This panel is the inner face of the incubator's door. It covers the insulation, holds the window's rubber seal in place and is what the chamber's gasket closes on.

From the middle of the door, seen from the front:
- The door's back is open over 574 mm square. Round it are holes for 3.9 mm tapping screws at (±150, ±296) and (±296, ±155).
- The window seal is 432 mm square with 41 mm corners. Behind the panel it has a flange out to 446 mm, which the panel must press on.
- The gasket touches in a band from 551 to 573 mm square.
- Two door strikes, 16 mm wide and 47 mm high there, reach the door's back at (−305, ±203).
- Screw heads and grommets limit it to 630 mm square.
- A slot for a lock's bolt, 10 mm wide and 60 mm high, lies in the door's back at (−312, 0) and must stay open.

The air inside reaches 80 °C, or up to 120 °C in a bake, and is damp. Spills are wiped off with 70% ethanol. Plan for 600 a year.

Nothing here needs a fold, so the liner is one flat sheet, laser-cut and powder coated. It is 0.91 mm stainless 304, because warm damp air and spills reach it, also at the window's cut edge.

It is 606 mm square. That laps the door's 574 mm opening by 16 mm all round, save at the strikes' notches, where 4 mm is left, and leaves 7 mm from the screws' centres to the edge. The gasket's band, out to 573 mm, lies wholly on plain sheet.

The window opening is 432.5 mm with 41 mm corners, so the seal's body passes through with 0.25 mm a side, and the sheet presses on nearly 7 mm of its flange.

The strikes stand across the liner's left edge. Two notches 78 mm high and 12 mm deep clear them by 15.5 mm above and below and 6 mm at the side. Eight 4.5 mm holes take the screws.

The model, in build123d:

```python
"""Door liner."""

from itertools import product as grid
from build123d import *

THIN = 0.91
CLEAR = 4.5
STRIKE_X = -305
STRIKE_V = 203
LINER, LINER_ROW = 606, 296
LINER_SCREWS = [*grid((-150, 150), (-LINER_ROW, LINER_ROW)), *grid((-LINER_ROW, LINER_ROW), (-155, 155))]
WINDOW = 400
WINDOW_R = 25
SEAL_W = 16
CUT = Mode.SUBTRACT


def holes(places, d, z=0, depth=None):
    """Holes along z in the part that is being built: through, or a depth each way from z."""
    with Locations(*[(x, y, z) for x, y in places]):
        Cylinder(d / 2, 2 * (depth or 100), mode=CUT)


with BuildPart() as liner:
    with BuildSketch():
        RectangleRounded(LINER, LINER, 2)
        RectangleRounded(WINDOW + 2 * SEAL_W + 0.5, WINDOW + 2 * SEAL_W + 0.5, WINDOW_R + SEAL_W, mode=CUT)
        with Locations((STRIKE_X, -STRIKE_V), (STRIKE_X, STRIKE_V)):
            RectangleRounded(28, 78, 2, mode=CUT)
    extrude(amount=-THIN)
    holes(LINER_SCREWS, CLEAR)

result = liner.part
```
